- In the last 0.5 mm of a pipette's stroke this part is pushed down to displace extra air. Together with the piston, which moves down with it, it must displace about 10 µL there, and it also carries the piston's seal.
- Measured from its lower end: a fixed 5 × 1.5 O-ring surrounds it between 1.3 and 3.2 mm, in a gland 7.46 mm across.
- The 1.64 mm piston slides through it, sealed by a 1.5 × 1 O-ring. A separate lid enters from below by 1.2 mm and is held up by a 5 N spring.
- Upward stop: a ledge at 4.8 mm, with a 5.2 mm bore below it and 4.2 mm above.
- A flat-ended plunger, 3.4 mm across, must meet it at 8 mm.
- The piston is pulled out for greasing and put back from above.
- 121 °C steam. 100,000 a year.

Ten microlitres in 0.5 mm needs 20 mm² of area. A 5 mm tube with the piston in its bore has 19.6 mm², which gives 9.8 µL; 8.8 µL of that is the tube's own share and the rest is the piston's. The 5 mm also fits the fixed O-ring. This diameter runs smoothly for 4.8 mm, so the ring never leaves it, and a 0.3 mm radius at the lower edge helps it through the ring.

Above that, the tube steps down to 4 mm. The shoulder meets the ledge, and the neck goes on to the plunger.

The piston's seal sits in a pocket 3.28 mm across, open below. The radial gap is 0.82 mm for a 1 mm cord, an 18% squeeze. The pocket is 2.4 mm deep; the lid fills half and leaves 1.2 mm for the ring.

The bore clears the piston by 0.1 mm a side and opens at the top in a funnel that leads it back in.

PVDF takes the steam. It is injection moulded, with the gate in a 0.5 mm notch in the top rim, so that its stub cannot hold off the plunger.

The model, in OpenSCAD:

```openscad
// Boost tube. It lies along X, with its lower end at x = 0.

$fn = 96;

PLAY = 0.1;
PISTON_D = 1.64;
TUBE_D = 5;
TUBE_SHOULDER = 4.8;
TUBE_NECK = 2;
TUBE_LENGTH = 8;
NOSE = 1.2;
SMALL_CORD = 1;
SQUEEZE = 0.18;
SMALL_GLAND = 1.2;
PISTON_R = PISTON_D / 2;
TUBE_NOTCH = 0.5;
SMALL_GLAND_R = PISTON_R + SMALL_CORD * (1 - SQUEEZE);

floor_x = NOSE + SMALL_GLAND;
bore = PISTON_R + PLAY;
nose_round = 0.3;
eps = 0.01;

// Revolves an outline of (radius, x) about X.
module turned(points) {
    rotate([0, 90, 0])
        rotate_extrude()
            polygon(points);
}

difference() {
    turned(concat(
        [[SMALL_GLAND_R, 0]],
        [for (a = [-90:5:0])
            [TUBE_D / 2 - nose_round + nose_round * cos(a),
             nose_round + nose_round * sin(a)]],
        [
            [TUBE_D / 2, TUBE_SHOULDER],
            [TUBE_NECK, TUBE_SHOULDER],
            [TUBE_NECK - 0.03, TUBE_LENGTH],
            [1.4, TUBE_LENGTH],
            [bore + 0.05, TUBE_LENGTH - 1],
            [bore, floor_x],
            [SMALL_GLAND_R, floor_x]
        ]
    ));

    // a notch keeps the gate's vestige under the rim
    translate([TUBE_LENGTH - TUBE_NOTCH, -0.8, 0])
        cube([TUBE_NOTCH + eps, 1.6, TUBE_D]);
}
```
